Hose water must not get into an electronics housing where a heat spreader passes through its lid. This part seals the joint between the lid's top face and the heat sink above it.

From the centre of the opening on the lid's top face:

- The opening is 36 × 48 mm; the spreader in it is 34 × 46 mm.
- The sink's flat base covers 76 × 60 mm and stands 1.9 mm above the lid.
- It rests on four round bosses, Ø5.8, at (±34, ±22), which set that gap.

The sink reaches about 65 °C on a hot day and is mounted outdoors under a shell. The joint is static and is seldom opened. The part has to stay in place on the lid while the sink is lowered on. Quantity: 30,000 a year.

The bosses fix the gap at 1.9 mm, so the seal only has to fill it on two moulded or extruded faces. Closed-cell foam does this at low pressure and does not bend the lid. A 3 mm sheet is squeezed by 1.1 mm, or 37%, which takes up unevenness of a few tenths.

The outline is 48 × 59 mm. That keeps it inside the sink's 60 mm width and well clear of the bosses. The window is 37 × 49 mm, half a millimetre back from the lid's opening on every side, so no foam hangs in the way of the spreader. This leaves a sealing band 5 to 5.5 mm wide.

The shape is flat with plain corners, so a steel-rule die cuts it from sheet. It is stuck to the lid before the sink goes on.

The part in build123d (millimetres):

```python
"""Sink gasket."""

import math
from build123d import *

SIDES = (-1, 1)


def mirrored(half):
    """A whole outline from its right half, listed from -y to +y."""
    return [*half, *[(-x, *rest) for x, *rest in reversed(half) if x]]


def pairs(*places):
    """Each place on the left and on the right."""
    return [(s * x, *rest) for x, *rest in places for s in SIDES]


def rect(x0, x1, y0, y1, radius=0):
    x0, x1 = sorted((x0, x1))
    return [(x0, y0, radius), (x1, y0, radius), (x1, y1, radius), (x0, y1, radius)]


def centred(width, length, radius=0, x=0, y=0):
    return rect(x - width / 2, x + width / 2, y - length / 2, y + length / 2, radius)


GASKET = 3
LARGE = 4.2
MEDIUM = 3.5
SMALL = 2.9
CLEAR = {LARGE: 4.8, MEDIUM: 4.1, SMALL: 3.4}
MOUNT = 65
BATTERY_HATCH = (149, 90)
BATTERY_SCREWS = (129, 69)
MODULE_HATCH = (88, 71)
MODULE_SCREWS = (74, 56)
PAD = 8
CUP_R = 33.2
KEYPAD = (96, 58)
KEYPAD_WINDOW = (101, 63, 5)
GROUND_PLANE_D = 80
GROUND_PLANE_T = 0.8
GROUND_PLANE_SCREWS = pairs((32, 0))
ANTENNA_LEAD = (0, -31)
POD_FRONT = 99
CAMERA_BASELINE = 50
WINDOW, WINDOW_TAPE, LENS_HOLE = (76, 24, 4), 0.8, 14
SPREADER = (34, 46)


def outline(corners, inset=0):
    """A closed line through corners (x, y, radius), moved inward by the inset."""
    corners = [(Vector(c[0], c[1]), c[2] if len(c) > 2 else 0) for c in corners]
    if sum(a.cross(b).Z for (a, _), (b, _) in zip(corners, corners[1:] + corners[:1])) < 0:
        corners.reverse()
    bends = []
    for k, (point, radius) in enumerate(corners):
        coming, going = (point - corners[k - 1][0]).normalized(), (corners[(k + 1) % len(corners)][0] - point).normalized()
        half = math.atan2(coming.cross(going).Z, coming.dot(going)) / 2
        inward, sense = Vector(0, 0, 1).cross(coming + going).normalized(), math.copysign(1, half)
        point += inward * (inset / math.cos(half))
        radius = max(radius - sense * inset, 0.4) if radius else 0
        reach = radius * math.tan(abs(half))
        bends.append((point - coming * reach, point + inward * (sense * radius * (1 / math.cos(half) - 1)), point + going * reach))
    edges = []
    for (start, middle, end), (following, _, _) in zip(bends, bends[1:] + bends[:1]):
        if (end - start).length > 1e-6:
            edges.append(Edge.make_three_point_arc(start, middle, end))
        if (following - end).length > 1e-6:
            edges.append(Edge.make_line(end, following))
    return Wire(edges)


def corner_screws(size, y):
    return pairs((size[0] / 2, y - size[1] / 2), (size[0] / 2, y + size[1] / 2))


def flat(sketch, thickness):
    with BuildPart() as sheet:
        extrude(sketch, thickness, dir=(0, 0, 1))
    return sheet.part


def circle(d, x=0, y=0):
    return {"d": d, "at": [x, y]}


def hatch_gasket(size, screws, rim, corner):
    x, y = size[0] / 2 - rim, size[1] / 2 - rim
    window = mirrored([(x - corner, -y, 4), (x, corner - y, 4), (x, y - corner, 4), (x - corner, y, 4)])
    return GASKET, centred(*size, 6.5), window, *[circle(7.4, *at) for at in corner_screws(screws, 0)]


BLANKS = {  # thickness, outline and openings of each die-cut piece
    "battery gasket": hatch_gasket(BATTERY_HATCH, BATTERY_SCREWS, 8, 16),
    "module gasket": hatch_gasket(MODULE_HATCH, MODULE_SCREWS, 7, 12),
    "mount gasket": (GASKET, centred(MOUNT, MOUNT, 4), centred(57, 57, 2)),
    "cup gasket": (GASKET, circle(2 * CUP_R + 1.6), circle(2 * CUP_R - 7.2)),
    "well gasket": (GASKET, circle(36), circle(24)),
    "pod gasket": (GASKET, mirrored([(45, 9, 8), (45, POD_FRONT + 1.5, 1)]), mirrored([(41, 13, 4), (41, POD_FRONT - 4, 1)])),
    "keypad gasket": (GASKET, centred(KEYPAD_WINDOW[0] + 7, KEYPAD_WINDOW[1] + 7, 8.5), centred(KEYPAD_WINDOW[0] - 1, KEYPAD_WINDOW[1] - 1, 4.5)),
    "sink gasket": (GASKET, centred(SPREADER[0] + 14, SPREADER[1] + 13, 5), centred(SPREADER[0] + 3, SPREADER[1] + 3, 2)),
    "battery pad": (PAD, centred(60, 40, 5)),
    "radio pad": (PAD, centred(46, 32, 4)),
    "window tape": (WINDOW_TAPE, centred(*WINDOW), *[circle(LENS_HOLE + 2, s * CAMERA_BASELINE / 2) for s in SIDES]),
    "keypad film": (0.2, centred(*KEYPAD, 6)),
    "ground plane": (GROUND_PLANE_T, circle(GROUND_PLANE_D), circle(8, *ANTENNA_LEAD), *[circle(CLEAR[SMALL], *at) for at in GROUND_PLANE_SCREWS]),
}
name = "sink gasket"

thickness, *shapes = BLANKS[name]
edge, *openings = [Wire.make_circle(s["d"] / 2, Plane((*s["at"], 0))) if isinstance(s, dict) else outline(s) for s in shapes]

result = flat(Face(edge, openings), thickness)
```
